This level table rides on four screws inside an AGV and carries its deck. 300 a year. Sizes from its centre, x lengthwise.
- Lead nuts on top, (±150, ±115): screw 24, four M6 on 47.
- Guide bushes from below, (±50, ±120): 32 outside, four M5 on 43.
- Rod bushes from above, (0, ±75): 45 outside, four M6 on 60.
- Deck posts on top, (±103, ±130): M8 from below, up to 1.6 kN each.
- Centre: gearbox below, pilot 26, four M4 on 34; housing above, 70 across, four M5 on 58. The centre lift presses down here with up to 3 kN.
- Lifting eyes, M8: (118, 66), (-118, -66). Switch bracket, M5: (98, ±13).
- Fixed posts of 12 pass at (±157.5, ±68).
- Screws beneath at (±82, ±144) need a driver from above.
- Cables pass ahead of and behind the centre.
- Hole circles start at 45°, the 58 at 0°.
- Room 385 x 320; switches sense a long edge from 151.

Everything here is a position in one plane, so the table is one flat plate: 12 mm 6061, laser-cut to 370 x 300, with all seats bored in one set-up. That keeps guides, rods and centre parallel and in place, which four screws working together need. One long edge lies 1 mm from the switches.

Posts and nuts stand only 47 apart lengthwise, so the deck bends the table little: across the rod and centre bores 87 of each half width remain, and 1.6 kN x 47 gives about 40 MPa there. The centre's 3 kN bends it more: each nut takes 0.75 kN at 150, which adds about 57 MPa. Both at once stay under 100 MPa, and 6061-T6 yields at 240.

The lead nuts get 27 clearance holes and no pilot, so each finds its place on its screw before it is tightened. The housing does get a register, 70 across and 2 deep, concentric with the gearbox's pilot. Holes of 18 clear the fixed posts by 3. Two slots of 84 x 44 pass the cables, and four notches in the long edges let the driver through.

The part in CadQuery (millimetres):

```python
"""Lift table."""

from math import cos, radians, sin
import cadquery as cq

LEDGE_HOLE = (157.5, 68)
SHELL_POST_D = 12
TABLE = (370, 300)
TABLE_T = 12
SCREW_AT = (150, 115)
NUT_PCD = 47
NUT_HOLE = 27
EYE_AT = (118, 66)
GUIDE_AT = (50, 120)
GUIDE_BUSH = (32, 80, 54, 8, 43)
POST_AT = (103, 130)
REGISTER = 2
CENTRE_HOUSING, CENTRE_HOUSING_PCD = (70, 49), 58
ROD_Y = 75
ROD_BUSH = (45, 123, 74, 10, 60)
SMALL_PILOT = 26
SMALL_PCD = 34
LIMIT_SCREWS = (98, 13)
PANEL_SCREW = (82, 144)
CLEAR = {3: 3.4, 4: 4.5, 5: 5.5, 6: 6.6, 8: 9, 10: 11}
SIDES = ENDS = (-1, 1)


def corners(x, y):
    return [(i * x, j * y) for i in ENDS for j in SIDES]


def circle_of(pcd, count, start=0, centre=(0, 0)):
    turns = [radians(start + 360 * k / count) for k in range(count)]
    return [(centre[0] + pcd / 2 * cos(t), centre[1] + pcd / 2 * sin(t)) for t in turns]


def round_each(centres, pcd, count=4, start=45):
    return [p for c in centres for p in circle_of(pcd, count, start, c)]


SCREWS, GUIDES, POSTS = corners(*SCREW_AT), corners(*GUIDE_AT), corners(*POST_AT)
RODS = [(0, s * ROD_Y) for s in SIDES]
SHELL_POSTS, EYES = corners(*LEDGE_HOLE), [(s * EYE_AT[0], s * EYE_AT[1]) for s in SIDES]
LIMIT_FOOT = [(LIMIT_SCREWS[0], s * LIMIT_SCREWS[1]) for s in SIDES]

result = (
    cq.Workplane("XY")
    .box(*TABLE, TABLE_T, centered=(True, True, False))
    .edges("|Z")
    .fillet(15)
    .faces(">Z")
    .workplane(origin=(0, 0, TABLE_T))
    # cable ways
    .pushPoints([(-138, 0), (145, 0)])
    .slot2D(84, 44, 90)
    .cutBlind(-TABLE_T)
    # the driver passes to the panels' screws
    .pushPoints(corners(PANEL_SCREW[0], PANEL_SCREW[1] + 6))
    .slot2D(24, 12, 90)
    .cutBlind(-TABLE_T)
    .pushPoints([(0, 0)])
    .hole(CENTRE_HOUSING[0], REGISTER)
    # Through holes along z.
    .pushPoints(SCREWS)
    .hole(NUT_HOLE)
    .pushPoints(GUIDES)
    .hole(GUIDE_BUSH[0])
    .pushPoints(RODS)
    .hole(ROD_BUSH[0])
    .pushPoints(SHELL_POSTS)
    .hole(SHELL_POST_D + 6)
    .pushPoints([(0, 0)])
    .hole(SMALL_PILOT)
    .pushPoints(POSTS)
    .hole(CLEAR[8])
    .pushPoints(circle_of(SMALL_PCD, 4, 45))
    .hole(CLEAR[4])
    .pushPoints(EYES)
    .hole(8)
    .pushPoints(round_each(SCREWS, NUT_PCD) + round_each(RODS, ROD_BUSH[4]))
    .hole(6)
    .pushPoints(round_each(GUIDES, GUIDE_BUSH[4]) + circle_of(CENTRE_HOUSING_PCD, 4) + LIMIT_FOOT)
    .hole(5)
)
```
